We need the tie between the front and rear leg on each side of a miniature chair: two per chair, 40,000 a year. It keeps the splayed legs from spreading, and it also sets their distance during gluing, so it has to stop positively in both.

Measured from the floor, it lies level at 14.8 mm. There the two legs' centre lines are 31.8 mm apart, and each leg is about 5.2 mm thick. Another tie enters each leg at a right angle, in a 2.1 mm hole centred 3.3 mm lower, which runs 0.5 mm past the leg's centre. Keep at least 1 mm of wood between the holes.

With a finger on the seat it carries about 0.6 N in tension. The chair is painted white and stays indoors. Cost matters more than ornament here.

At 0.6 N almost any stick is strong enough, so cost and the legs' holes decide. I use 2 mm maple dowel as bought, chamfered and parted off, with no turned profile. The tension is 0.6 / 3.14 = 0.2 MPa.

A 2 mm dowel needs a 2.1 mm hole, which takes up the stock's scatter and the glue. That leaves 3.3 − 2.1 = 1.2 mm to the other tie's hole. A 2.4 mm dowel in a 2.5 mm hole would leave only 1.0 mm, with nothing spare for drilling error.

The length is 32 mm, so each end goes 0.1 mm past the leg's centre and has more than 2.5 mm in the wood for glue. The ends bottom in their holes, which makes this length set the spacing of the legs. A 0.25 mm chamfer at both ends finds the hole, and the piece fits either way round.

CAD program (CadQuery, mm):

```python
"""Side stretcher, drawn upright: its length runs along Z, with the origin at its middle. In the chair it lies level, 14.8 mm above the floor."""

import cadquery as cq

LEAD_IN = 0.25  # chamfer on every end that enters a socket
STRETCHER_D = 2  # stock dowel
SIDE_LENGTH = 32  # with the ends in the legs

result = (
    cq.Workplane("XY")
    .circle(STRETCHER_D / 2)
    .extrude(SIDE_LENGTH / 2, both=True)
    .faces("|Z")
    .edges()
    .chamfer(LEAD_IN)
)
```
